Liquid spilt on the drawer of a bench heat sealer runs off the rear of a deck. Catch it there, lead it to the base's drains and screen the mains parts behind.

Datum: x=0 at the middle, y=0 at the deck's rear face, z=0 at its underside.

- Deck: 10 mm thick, M3 threads at x=±30, z=5.
- Drains: far below, x=±22 to ±58, y=1.
- Side plates: inner faces at x=±74.
- Drawer: its lowest parts pass at z=18. When shut, a 10 mm magnet on its back has its face at y=108, z=38. It must find something to hold to with about 9 N.
- Mains parts: from y=169.
- Looms on the screen's rear: a clip with an M3 screw at x=46, z=70; cable ties at (-55, 70), (55, 18) and (30, 18).

It gets water and 70 % ethanol. We build 1,000 a year.

One folded sheet does both jobs: a pan that catches the liquid and a back wall that screens the mains. It is 1 mm DC01 steel, laser-cut, bent and powder-coated black against water and ethanol. Plain steel matters, because the drawer's magnet would not hold to aluminium or to 304 stainless.

The pan falls 2° toward the deck. Its front corners are cut back 5 mm from x=41 outward, so the liquid drops just behind the deck, close to the drains. Side lips 12 mm high stay about 5 mm below the drawer's lowest parts.

The wall's face stands 0.5 mm behind the magnet. At 9 N, 36 mm above the floor, a wall 134 mm wide bends about 0.06 mm, so most of the gap stays.

The wall ends at z=78, above the upper loom points. Ties loop through pairs of slots, and the clip's screw gets a clinch nut, as 1 mm is too thin for a thread.

The screen has an earth stud of its own. The clip and the tie at (55, 18) hold the 115 V loom against it, and its powder coat and the deck's anodising insulate it, so without an earth a chafed lead could make the wet pan live. An M4 x 12 clinch stud goes into a 4 mm hole at x=0, z=60, clear above the magnet, with its head flush on the drawer's side. It is pressed in before coating; its thread and a 12 mm circle around it on the wall's rear are masked, so that the lug and its toothed washer sit on bare steel.

The stud earths nothing until it is wired. The rear panel's designer is asked for one more M4 x 12 earth stud, for this lead alone, and the wiring's designer for an AWG18 green-yellow lead between the two, with an M4 ring lug at each end.

The part in build123d (millimetres):

```python
"""Drip shield. A pan that drains forward to the slots in the base; its back wall parts the drawer's room from the mains parts.

The brief's datum lies at y=55, z=114 here.
"""

from math import radians, tan
from build123d import *

def pair(x, about=(0, 0)):
    return [(about[0] - x, about[1]), (about[0] + x, about[1])]


COVER_T = 1
BEND_R = 2
RAIL_X = 66.5
BLOCK_H = 10
BLOCK_SEAT = 2.5
TRAY_END = 160
MAGNET = (10, 3)
FRAME_X = RAIL_X + BLOCK_H - BLOCK_SEAT
DECK_Z = 114
SLAB_T = 10
DECK_L = 110
SHIELD_END, SHIELD_TOP, SHIELD_FALL, SHIELD_SCREWS = TRAY_END + MAGNET[1] + 0.5 + COVER_T, 192, 2, pair(30, (0, DECK_Z + SLAB_T / 2))
PAN, PARTITION = Plane((0, DECK_L / 2, DECK_Z - 3)).rotated((SHIELD_FALL, 0, 0)), Plane.XZ.offset(-SHIELD_END)
LOOM_AT = (55, 184)
CLAMP_REACH = 9
CLAMP_SCREW, TIE_BRIDGES = (LOOM_AT[0] - CLAMP_REACH, LOOM_AT[1]), {"mains": (55, 132), "cover": (30, 132), "head": (-55, 184)}
SHIELD_STUD = (0, 174)
CLEAR = {3: 3.4, 4: 4.5}
CLINCH_HOLE = {3: 4.2, 4: 5.4}
UP = (Align.CENTER, Align.CENTER, Align.MIN)
CENTRE, CUT = [(0, 0)], Mode.SUBTRACT


def rod(d, z0, z1, at=CENTRE, on=Plane.XY, mode=Mode.ADD):
    with Locations(on.offset(z0)), Locations(*at):
        Cylinder(d / 2, z1 - z0, align=UP, mode=mode)


def bore(d, z0, z1, at=CENTRE, on=Plane.XY):
    rod(d, z0, z1, at, on, CUT)


def block(w, l, z0, z1, at=CENTRE, on=Plane.XY, r=0, mode=Mode.ADD):
    with BuildSketch(on.offset(z0)) as outline, Locations(*at):
        RectangleRounded(w, l, r) if r else Rectangle(w, l)
    extrude(outline.sketch, z1 - z0, dir=on.z_dir, mode=mode)


def slots(w, length, z0, z1, at, on=Plane.XY, turn=0):
    with BuildSketch(on.offset(z0)) as outline, Locations(*at):
        SlotOverall(length, w, rotation=turn)
    extrude(outline.sketch, z1 - z0, dir=on.z_dir, mode=CUT)


def folded(points, t, on, z0, z1):
    """Sheet bent along a line of corners; the metal lies to the left of the line."""
    with BuildSketch(on.offset(z0)) as section:
        with BuildLine():
            Polyline(*points)
            offset(amount=t, side=Side.LEFT, kind=Kind.INTERSECTION)
        make_face()
        for before, corner, after in zip(points, points[1:], points[2:]):
            left = (Vector(corner) - Vector(before)).cross(Vector(after) - Vector(corner)).Z > 0
            fillet(section.vertices().sort_by_distance(corner)[1], BEND_R + t * (not left))
            fillet(section.vertices().sort_by_distance(corner)[0], BEND_R + t * left)
    extrude(section.sketch, z1 - z0, dir=on.z_dir)


x, lip, (_, y, z) = FRAME_X - 3, 12, PAN.origin
length = SHIELD_END - y
with BuildPart() as p:
    folded([(y, z + lip), (y, z), (SHIELD_END, z + length * tan(radians(SHIELD_FALL))), (SHIELD_END, SHIELD_TOP)], COVER_T, Plane.YZ, 4 - x, x - 4)
    folded([(-x, lip), (-x, 0), (x, 0), (x, lip)], COVER_T, Plane(PAN.origin, PAN.x_dir, -PAN.y_dir), 4 - length, -5)
    block(60, 10, -1, 2 * lip, pair(x), PAN, mode=CUT)  # outlets
    bore(CLEAR[3], -y - COVER_T, -y, SHIELD_SCREWS, Plane.XZ)
    bore(CLINCH_HOLE[3], 0, COVER_T, [CLAMP_SCREW], PARTITION)
    bore(4, 0, COVER_T, [SHIELD_STUD], PARTITION)  # M4 earth stud; the rear is masked from the coat around it
    slots(2.5, 7, 0, COVER_T, [slot for at in TIE_BRIDGES.values() for slot in pair(3.5, at)], PARTITION, 90)

result = p.part
```
